The floor of a pallet truck's body carries batteries and electrics above a drive unit that turns beneath it. Datum: steering axis, x toward the forks, y sideways (mm).

- Rim round it: inside x −292 to 92, y ±322, front corners cut at about 70; open at the rear between y ±286.
- Steering block and its bulkhead: keep x above −85, y within ±146, open.
- Tyres turn below, up to 160 above the floor; the underside is at 170.
- Caster stems M16: (−150, ±245), 1,500 N each.
- Battery tie rods M6: (−23, ±167.5), (−23, ±306.5).
- Skirt screws M6 from above: (−180, ±309), (40, ±309), (−279, ±215).
- Console M4: (−276, ±146), (−132, ±100).
- Electrical units M4: (−222, 159 and 231), (−235 and −190, −149 and −221).
- Board pillars M3: (−252, ±69), (−164, ±69), (−252, 25), (−164, 0).
- Cable grommets, 20 holes: (−235, 112), (−108, 0).
- 200 a year.

One flat plate of S235, 6 mm thick, holds everything. The thickness has two reasons. It gives the M6 tie rods a thread as long as their diameter, so no nuts are needed beneath, where the tyres pass 10 mm below. It also carries a caster: 1,500 N acting 93 mm outside the bulkhead bends a strip 200 wide at about 116 MPa, before the rim helps.

The outline fits inside the rim for welding. The slot for the steering block is open at the rear, so the finished chassis slides on from the front. Its inner corners have an 8 mm radius.

Console, units and board screw into tapped holes and can be fitted from above. Skirt screws and caster stems pass through clear holes. Laser cutting makes the outline and the holes for M6 and larger in one set-up, and marks the M3 and M4 holes. Their cores, 2.5 and 3.3 mm, are too small to cut cleanly for a tap in 6 mm plate, so they are drilled. Tapping, welding and powder coat follow.

The model, in FreeCAD:

```python
"""Deck."""

import math

import FreeCAD as App
import Part
from FreeCAD import Vector

BLOCK_X = (-85, 85)
BODY_X, BODY_HALF, BODY_CORNER, WALL_T = (-295, 95), 325, 70, 3
DECK_Z = (170, 176)
BULKHEAD_Y = 146
CASTER = (-150, 245)
BATTERY_AT = (-23, 237)
TIE_Y = 69.5
BOARD_X = -208
BOARD_HOLES = [(x, y) for x in (-44, 44) for y in (-69, 69)] + [(-44, 25), (44, 0)]
PLC_AT, RELAY_AT, FUSE_AT, UNIT_FEET = (-222, 195), (-235, -185), (-190, -185), 36
CABLE_HOLES = [(-235, 112), (-108, 0)]
SKIRT_SCREWS = [(x, s * y) for x, y in ((-180, 309), (40, 309), (-279, 215)) for s in (1, -1)]
CONSOLE_SCREWS = [(x, s * y) for x, y in ((-276, 146), (-132, 100)) for s in (1, -1)]
SIDES = (1, -1)


def body_plan(inset=0):
    """The body's outline, anticlockwise from the rear left corner."""
    (front, rear), corner = BODY_X, BODY_CORNER - inset * (2 - math.sqrt(2))
    left = [(rear - inset, BODY_HALF - inset), (front + inset + corner, BODY_HALF - inset), (front + inset, BODY_HALF - inset - corner)]
    return left + [(x, -y) for x, y in left[::-1]]


def round_corners(plate, radius):
    """The plate with its upright edges filleted."""
    upright = [e for e in plate.Edges if e.BoundBox.ZLength > deck_t / 2]
    return plate.makeFillet(radius, upright)


BOARD_SCREWS = [(BOARD_X + x, y) for x, y in BOARD_HOLES]
UNIT_SCREWS = [(x, y + s * UNIT_FEET) for x, y in (PLC_AT, RELAY_AT, FUSE_AT) for s in SIDES]
TIES = [(BATTERY_AT[0], side * BATTERY_AT[1] + s * TIE_Y) for side in SIDES for s in SIDES]

deck_t = DECK_Z[1] - DECK_Z[0]

notch = Part.makeBox(
    BODY_X[1] + 20 - BLOCK_X[0], 2 * BULKHEAD_Y, deck_t, Vector(BLOCK_X[0], -BULKHEAD_Y, DECK_Z[0])
)
notch = round_corners(notch, 8)

outline = [Vector(x, y, DECK_Z[0]) for x, y in body_plan(WALL_T)]
plate = Part.Face(Part.makePolygon(outline + outline[:1])).extrude(Vector(0, 0, deck_t))
plate = round_corners(plate, 4)

holes = [
    Part.makeCylinder(diameter / 2, deck_t + 2, Vector(x, y, DECK_Z[0] - 1))
    for points, diameter in (
        ([(CASTER[0], s * CASTER[1]) for s in SIDES], 16.5),
        (CABLE_HOLES, 20),
        (SKIRT_SCREWS, 6.6),
        (TIES, 6),
        (CONSOLE_SCREWS + UNIT_SCREWS, 4),
        (BOARD_SCREWS, 3),
    )
    for x, y in points
]

result = plate.cut([notch] + holes)
Part.show(result)
```
